Emergency-stop posts stand outside the corners of an indoor vehicle, on a housing wall only 4 mm thick, and this piece behind the wall must give their screws a firm hold. Taking the post's 16 mm cable hole as datum, the four M6 screws sit 36 mm to each side and 55 mm above and below, the frame beam that the piece can stand on lies 98 mm below, the deck frame 122 mm above and a lamp recess 102 mm to one side. A worker may shove the button with 300 N, 640 mm above the datum; 120 pieces a year.

A 300 N shove at 640 mm makes 192 N m. Over the 110 mm between the upper and lower screws that is 1.75 kN, or about 0.9 kN for each screw of a pair. Four millimetres of wall would give M6 only four turns of thread, so I add an 8 mm plate with eight.

The plate is laser-cut from S235, 120 × 215 mm. It stands on the frame beam and ends 5 mm under the deck frame, so welds to both beam and wall carry the moment past the thin sheet. A 16 mm hole in line with the post's passes the cable. The threads are cut after welding, through the wall's own holes, so that they line up with them.

The model, in build123d:

```python
"""Post backing. About the cable hole."""

from build123d import *

SIDES = (-1, 1)
CUT = Mode.SUBTRACT


def grid(dx, dy, x=0, y=0):
    """Four points, dx and dy to each side of x, y."""
    return [(x + i * dx, y + j * dy) for i in SIDES for j in SIDES]


CLEARANCE = 30
SKIRT_H = 140
SKIRT_TOP = CLEARANCE + SKIRT_H
POST_FOOT_Z = 268
POST_SCREWS = grid(36, 55)
BACKING_W, BACKING_H, BACKING_T = 120, 215, 8  # takes the post's screws behind the housing wall
WIRE_HOLE = 16


def circles(d, points):
    with Locations(*points):
        Circle(d / 2, mode=CUT)


def rectangle(x0, x1, y0, y1, r=0, mode=Mode.ADD):
    with Locations(((x0 + x1) / 2, (y0 + y1) / 2)):
        RectangleRounded(abs(x1 - x0), abs(y1 - y0), r, mode=mode) if r else Rectangle(abs(x1 - x0), abs(y1 - y0), mode=mode)


with BuildPart() as plate:
    with BuildSketch():
        rectangle(-BACKING_W / 2, BACKING_W / 2, SKIRT_TOP - POST_FOOT_Z, SKIRT_TOP + BACKING_H - POST_FOOT_Z)
        circles(6, POST_SCREWS)
        circles(WIRE_HOLE, [(0, 0)])
    extrude(amount=BACKING_T)

result = plate.part
```
